- Job: carries the turning waist of a floor-standing welding robot, and houses its cables where they pass the first axis. Datum: floor on that axis; x forward, z up.
- Floor: M16 bolts at (±135, ±135); 12 mm dowels at (−100, −145) and (100, 145).
- Reducer's fixed carrier: face at z = 70, pilot 135 mm. Six M14 threads on a 98 mm circle, at 0° and ±35° from +y and −y, reached from below. Grease leaves at its centre, and a pipe takes it to the rear.
- Waist: underside at z = 172, wiped by a 297 x 304 mm lip seal. Its 198 mm hub hangs to z = 112.
- Two cable loops, 23 and 17 mm thick, roll round the axis through ±167°.
- Connector plate at x = −285: 314 x 146 mm, opening 286 x 118.
- A lug under the waist, 34 mm wide, 162 to 180 mm from the axis and down to z = 153, must be stopped just past ±167°. A polyurethane cap, 6 mm thick on each side, goes over the stop; its M8 screw at (−232, 0) fills a hole through the roof.
- Peak loads: 1,029 N m about the axis, about 1,200 N m tipping.
- Welding shop, IP54. 1,000 a year.

The base needs a stiff pedestal inside a ring-shaped cable room, so it is a ductile iron sand casting with two cores. One makes the ring and its tunnel to the rear, the other the hollow under the pedestal.

That hollow lets the M14 screws in from below, through a 20 mm web between z = 50 and 70. A drain drilled sideways through the web meets the central grease port.

Tipping puts about 1,200 / (2 × 0.27) = 2.2 kN on each of two M16 bolts, which a 25 mm foot spreads. The drum's wall is about 8 mm, with a 4 mm deep rebate for the seal at its top. The rear box narrows to 220 mm beside the rear anchor bolts to clear their heads. Its end wall is 14 mm thick, so the connector plate's M5 threads end blind and let no dust in.

A rib on the box's roof stops the lug. Machining is from below, above and behind, with one small pin hole from the front.

CAD program (build123d, mm):

```python
"""Base."""

import math
from dataclasses import dataclass
from functools import cache
from build123d import *

X, Y, Z = Vector(1, 0, 0), Vector(0, 1, 0), Vector(0, 0, 1)
AXES = {"X": X, "Y": Y, "Z": Z}
STOCK = 3
DRAFT = 1


def across(axis, level):
    """The plane square to that axis; it is drawn on in (y, z), (x, z) or (x, y)."""
    return {"X": Plane.YZ.offset(level), "Y": Plane.XZ.offset(-level), "Z": Plane.XY.offset(level)}[axis]


def rounded(*corners):
    """A polygon of corners (u, v) or (u, v, radius)."""
    points, turns = [Vector(*c[:2]) for c in corners], []
    for k, (p, c) in enumerate(zip(points, corners)):
        back, on = (points[k - 1] - p).normalized(), (points[(k + 1) % len(points)] - p).normalized()
        half = math.radians(back.get_angle(on)) / 2
        turns.append([p + back * c[2] / math.tan(half), p + (back + on).normalized() * c[2] * (1 / math.sin(half) - 1), p + on * c[2] / math.tan(half)] if len(c) > 2 else [p])
    edges = []
    for turn, following in zip(turns, turns[1:] + turns[:1]):
        edges += [Edge.make_three_point_arc(*turn)] if len(turn) > 1 else []
        edges.append(Edge.make_line(turn[-1], following[0]))
    face = Face(Wire(edges))
    return face if face.normal_at().Z > 0 else -face


def oblong(u0, u1, v0, v1, radius):
    return rounded((u0, v0, radius), (u1, v0, radius), (u1, v1, radius), (u0, v1, radius))


def prism(outline, axis, start, end):
    return Solid.extrude(across(axis, start) * outline, AXES[axis] * (end - start))


def rod(d, axis, start, end, at=(0, 0)):
    return prism(Pos(*at) * Face(Wire.make_circle(d / 2)), axis, start, end)


def half_section(*corners):
    """The outline (radius, z) of a round piece, to be revolved about Z."""
    return Plane.XZ * rounded(*corners)


def on(at, up, right):
    """A frame at a point: z along up, x along right."""
    return Plane(at, x_dir=right, z_dir=up).location


def lift(z):
    return Pos(0, 0, z)


FLIP = Rot(180, 0, 0)  # the same place, seen from the other side
CENTRE = [(0, 0)]


def polar(r, degrees):
    return r * math.cos(math.radians(degrees)), r * math.sin(math.radians(degrees))


def ring(pcd, count, first=0):
    return [polar(pcd / 2, first + k * 360 / count) for k in range(count)]


def grid(us, vs):
    return [(u, v) for u in us for v in vs]


PITCH = {3: 0.5, 4: 0.7, 5: 0.8, 6: 1, 8: 1.25, 10: 1.5, 14: 2}  # ISO 261, coarse
CLEAR = {3: 3.4, 4: 4.5, 5: 5.5, 6: 6.6, 8: 9, 10: 11, 14: 15}  # ISO 273
LEAD_IN = 0.6


@dataclass
class Holes:
    """Like holes that go down from a face. Tapped: d and depth are the thread's."""
    name: str
    face: Location
    spots: list
    d: float
    depth: float
    tapped: bool = False
    through: bool = True
    reamed: bool = False
    fine: float = 0  # pitch, if it isn't the coarse one
    sink: float = 0  # diameter of a counterbore that ends on the face
    over: float = 0  # height of the metal that the counterbore passes
    passage: float = 0  # the tap drill goes on to this depth

    @property
    def pitch(self):
        return self.fine or PITCH[self.d]

    @property
    def drill(self):
        return round(self.d - self.pitch + 0.01, 1) if self.tapped else self.d

    @property
    def drill_depth(self):
        return self.passage or self.depth + (3 * self.pitch if self.tapped and not self.through else 0)

    def places(self, z=0):
        return [self.face * Pos(u, v, z) for u, v in self.spots]

    def cutters(self):
        r, core = self.d / 2, self.drill / 2
        mouth = [(0, self.over + 0.5), (self.sink / 2, self.over + 0.5), (self.sink / 2, 0), (r, 0)] if self.sink else [(0, self.over + 0.5), (r, self.over + 0.5)]
        pilot = [(core, -self.depth), (core, -self.drill_depth)] if self.drill_depth > self.depth else []
        end = [(r, -self.depth - 0.5), (0, -self.depth - 0.5)] if self.through else [(r, -self.depth), *pilot, (0, -self.drill_depth - 0.6 * core)]
        hole = Solid.revolve(half_section(*mouth, *end), 360, Axis.Z)
        return [place * hole for place in self.places()]


def tapped(name, face, spots, d, depth, through=False, **more):
    return Holes(name, face, spots, d, depth, True, through, **more)


@dataclass
class Seat:
    """A round bore that goes down from a face, or with no depth a round facing."""
    name: str
    face: Location
    d: float
    depth: float = 0
    open_d: float = 0  # what is open before this cut
    fit: bool = False  # H7, with a lead-in
    over: float = STOCK + 0.5
    island: float = 0  # diameter of a boss that stays
    behind: bool = False  # it is faced from the other side, through the bore
    in_line: bool = False  # it is finished from the other side, in one set-up with the joint's second seat

    def cutters(self):
        r, inner = self.d / 2, self.island / 2
        mouth = [(r + LEAD_IN, 0.1), (r + LEAD_IN, 0), (r, -LEAD_IN)] if self.fit else [(r, self.over)]
        return [self.face * Solid.revolve(half_section((inner, mouth[0][1]), *mouth, (r, -self.depth), (inner, -self.depth)), 360, Axis.Z)]


def zero_pin(face):
    """Takes the pointer pin against which the waist's zero plate is read"""
    return Holes("zero pin", face, CENTRE, 3, 4, through=False, over=1)


def machine(*features):
    """Cuts the features out of the part that is being built."""
    if features:
        add([cutter for feature in features for cutter in feature.cutters()], mode=Mode.SUBTRACT, clean=False)


FOOT_REAR, FOOT_HALF, FOOT_HIGH = -285, 160, 25
DRUM_R, DRUM_TOP, BOX_TOP = 157.5, 170, 150
BOX_NECK, NECK_X, FLARE_X = 110, -183, -212  # the rear box narrows to clear the anchor bolts
STOP_RIB = rounded((-145, 8), (-214, 11, 4), (-214, -11, 4), (-145, -8))


def box_plan(wall, rear):
    side = [(-60, BOX_NECK - wall), (NECK_X - wall / 2, BOX_NECK - wall, 12 + wall), (FLARE_X - wall / 2, FOOT_HALF - wall, 6), (rear, FOOT_HALF - wall)]
    return rounded(*side, *[(c[0], -c[1], *c[2:]) for c in side[::-1]])


def stop_rib(plan=STOP_RIB, high=13, corner=2):
    with BuildPart() as rib:
        extrude(across("Z", BOX_TOP - 2) * plan, high + 2, taper=3)
        fillet(rib.edges().group_by(Axis.Z)[-1], corner)
    return rib.part


@cache
def base_skin():
    rear = FOOT_REAR - STOCK - 2
    foot = across("Z", -STOCK) * rounded((rear, -FOOT_HALF), (FOOT_HALF, -FOOT_HALF, 15), (FOOT_HALF, FOOT_HALF, 15), (rear, FOOT_HALF))
    with BuildPart() as box:
        extrude(across("Z", -STOCK) * box_plan(0, rear), BOX_TOP + STOCK, taper=DRAFT)
        fillet([e for e in box.edges().group_by(Axis.Z)[-1] if abs(e.center().Y) > 1], 3)
    with BuildPart() as skin:
        revolve(half_section((0, 0), (DRUM_R + 14, 0), (DRUM_R + 14, FOOT_HIGH), (DRUM_R + 1, FOOT_HIGH, 9), (DRUM_R - 1.6, DRUM_TOP + STOCK), (0, DRUM_TOP + STOCK)), Axis.Z)
        extrude(foot, 200, taper=DRAFT, mode=Mode.INTERSECT)
        extrude(foot, FOOT_HIGH + STOCK, taper=DRAFT)
        add([box.part, stop_rib()])
    return skin.part


J1_SEAT_Z = 112
J1_MARK_Y = -24


@dataclass(frozen=True)
class Motor:
    """An AC servo motor with brake and encoder. The flange's face is z = 0 and the shaft points up."""
    watts: int
    torque: float  # rated, N m
    amps: float
    side: float
    length: float
    flange: float
    pilot: float
    pcd: float
    screw: int
    shaft: tuple  # diameter, length, width of the key
    sockets: tuple  # power, encoder: plug, middle of the mouth, way out
    grams: int
    top_rpm: int = 5000  # it is rated at 3000

    @property
    def spots(self):
        return ring(self.pcd, 4 if self.side > 40 else 2, 45)

    @property
    def levels(self):
        """Where the windings end, and where the brake ends."""
        return -round(0.62 * self.length), -self.length + 22


BIG_MOTOR = Motor(2000, 6.4, 9.0, 130, 175, 12, 110, 145, 8, (19, 45, 6), (("M17 7", (79, -17, -122), (0, 0, 1)), ("M12 8", (77, 17, -122), (0, 0, 1))), 8600, 3500)


@dataclass(frozen=True)
class Cycloid:
    """A two-stage cycloidal reducer. Its flange seats on z = 0 and the output faces up."""
    size: str
    torque: tuple  # rated, peak
    flange_d: float
    flange: float
    body_d: float
    body: tuple  # from, to
    out_d: float
    carrier: tuple
    pcd: float
    screw: int
    out_pcd: float
    out_step: float  # degrees between the screws of a group
    out_screw: int
    motor: Motor
    depth: float  # from the seat to the motor's flange
    grams: tuple  # case, carrier, a main bearing, input gear

    @property
    def spots(self):
        return ring(self.pcd, 16, 11.25)

    @property
    def out_spots(self):
        return [polar(self.out_pcd / 2, side + k * self.out_step) for side in (0, 180) for k in (-1, 0, 1)]

    @property
    def bearings(self):
        return self.body[0] + 2, self.body[1] - 18


BIG_REDUCER = Cycloid("40E", (412, 1029), 190, 22, 160, (-18, 34), 135, (-34, 42), 175, 8, 98, 35, 14, BIG_MOTOR, 68, (3300, 5200, 400, 380))


def turned(*corners, cuts=()):
    with BuildPart() as piece:
        revolve(half_section(*corners), Axis.Z)
        machine(*cuts)
    return piece.part


def grease_ports(name, face, spots, depth):
    return tapped(name, face, spots, 10, depth, through=True, fine=1)


J1_SEAT = on((0, 0, J1_SEAT_Z), -Z, Y)
UNDERSIDE, REAR_FACE = on((0, 0, 0), -Z, X), on((FOOT_REAR, 0, 0), -X, -Y)
WEB = 20  # under the large carriers' screws
J1_WEB = J1_SEAT * lift(BIG_REDUCER.carrier[1] + WEB)
PEDESTAL = J1_SEAT * lift(BIG_REDUCER.carrier[1] - 4) * FLIP
REAR_OPENING = (-143, 143, 16, 134, 4)  # with the connector plate and all on it
J1_CARRIER_HOLES = Holes("J1 carrier screws", J1_WEB, BIG_REDUCER.out_spots, CLEAR[14], WEB + STOCK)
J1_PORT = grease_ports("J1 grease port", J1_WEB, CENTRE, WEB + STOCK)
J1_DRAIN = tapped("J1 drain", on((-97, 0, 58), -X, Y), CENTRE, 10, 10, fine=1, passage=95)  # a pipe leads it out through the connector plate
BOND_HOLE = tapped("earth bond", J1_DRAIN.face * Pos(0, 22, 0), CENTRE, 5, 8)
J1_ZERO_PIN = zero_pin(on((DRUM_R - 3.3, J1_MARK_Y, DRUM_TOP - 10), X, Y))
DRUM_SEAL = (297, 304, 4)
RING_FLOOR, REAR_WALL = 13, 14  # the connector plate's screws end blind in the rear wall
STOP_CAP_HOLE = tapped("stop cap screw", Pos(-232, 0, BOX_TOP), CENTRE, 8, 7, True)
PLATE_HOLES = tapped("connector plate screws", REAR_FACE, grid((-150.5, 150.5), (30, 120)) + grid((-100, -30, 30, 100), (8, 142)), 5, 8)
LOOP_ANGLES = ((150, 134), (205, 223))  # where the clips of the harness and of the welding lead stand, in the base and under the waist
BASE_CLIP_HOLES = [tapped("clip screw", Rot(0, 0, angle) * Pos(112, 0, 20), CENTRE, 5, 15, True, sink=28, over=STOCK) for angle, _ in LOOP_ANGLES]  # a driver reaches them through the waist's slot
EARTH_HOLE = tapped("earth screw", on((-168, -146, FOOT_HIGH - 1.5), Z, X), CENTRE, 5, 10, sink=20, over=2)
ANCHOR_HOLES = Holes("anchor bolts M16", on((0, 0, FOOT_HIGH - 1.5), Z, X), grid((-135, 135), (-135, 135)), 18, FOOT_HIGH - 1.5, sink=32, over=2)
DOWEL_HOLES = Holes("dowel holes 12 H7", UNDERSIDE, [(-100, 145), (100, -145)], 12, FOOT_HIGH + 2, reamed=True)
BASE_CUTS = [
    Seat("face for the carrier screws", J1_WEB, 126), J1_CARRIER_HOLES, J1_PORT,
    Seat("pedestal", PEDESTAL, 190, open_d=120), Seat("carrier pilot", PEDESTAL, BIG_REDUCER.out_d, 4, fit=True), Seat("grease well", PEDESTAL * lift(-4), 50, 3, over=0.5),
    Seat("seal's rebate", lift(DRUM_TOP), *DRUM_SEAL[1:], 292, over=0.5), STOP_CAP_HOLE,
    ANCHOR_HOLES, DOWEL_HOLES, *BASE_CLIP_HOLES, EARTH_HOLE, PLATE_HOLES]


@cache
def base_rooms():
    """The cable ring with its tunnel to the rear, and the hollow under the pedestal."""
    top = PEDESTAL.position.Z + STOCK
    with BuildPart() as room:
        add(prism(box_plan(9, FOOT_REAR + REAR_WALL), "Z", 12, BOX_TOP - 7))
        add(rod(280, "Z", 0, 200), mode=Mode.SUBTRACT)
        revolve(half_section((0, top - 4), (62, top - 4), (64, top), (92, top), (96, RING_FLOOR, 6), (150, RING_FLOOR, 6), (148, DRUM_TOP + STOCK), (146, DRUM_TOP + 35), (0, DRUM_TOP + 35)), Axis.Z)
        add(prism(oblong(*REAR_OPENING), "X", FOOT_REAR - 30, FOOT_REAR + REAR_WALL + 2))
        add(J1_DRAIN.face * prism(oblong(-10, 10, -10, 50, 9), "Z", -12, 0), mode=Mode.SUBTRACT)
        add([hole.face * rod(26, "Z", -20, STOCK) for hole in BASE_CLIP_HOLES], mode=Mode.SUBTRACT)
        add([rod(30, "Z", RING_FLOOR - 1, RING_FLOOR + 5, at) for at in ring(230, 3, 180)])  # the core stands on three pads
    floor = J1_WEB.position.Z - STOCK
    return room.part, turned((0, -30), (138, -30), (140, -STOCK), (139, 5), (85, 5, 6), (81, floor, 8), (0, floor))


with BuildPart() as base:
    add(base_skin())
    add(base_rooms(), mode=Mode.SUBTRACT)
    add(prism(rounded((FOOT_REAR, 0), (200, 0), (200, DRUM_TOP), (FOOT_REAR, DRUM_TOP)), "Y", -200, 200), mode=Mode.INTERSECT)
    machine(*BASE_CUTS, J1_DRAIN, BOND_HOLE, J1_ZERO_PIN)

result = base.part
```
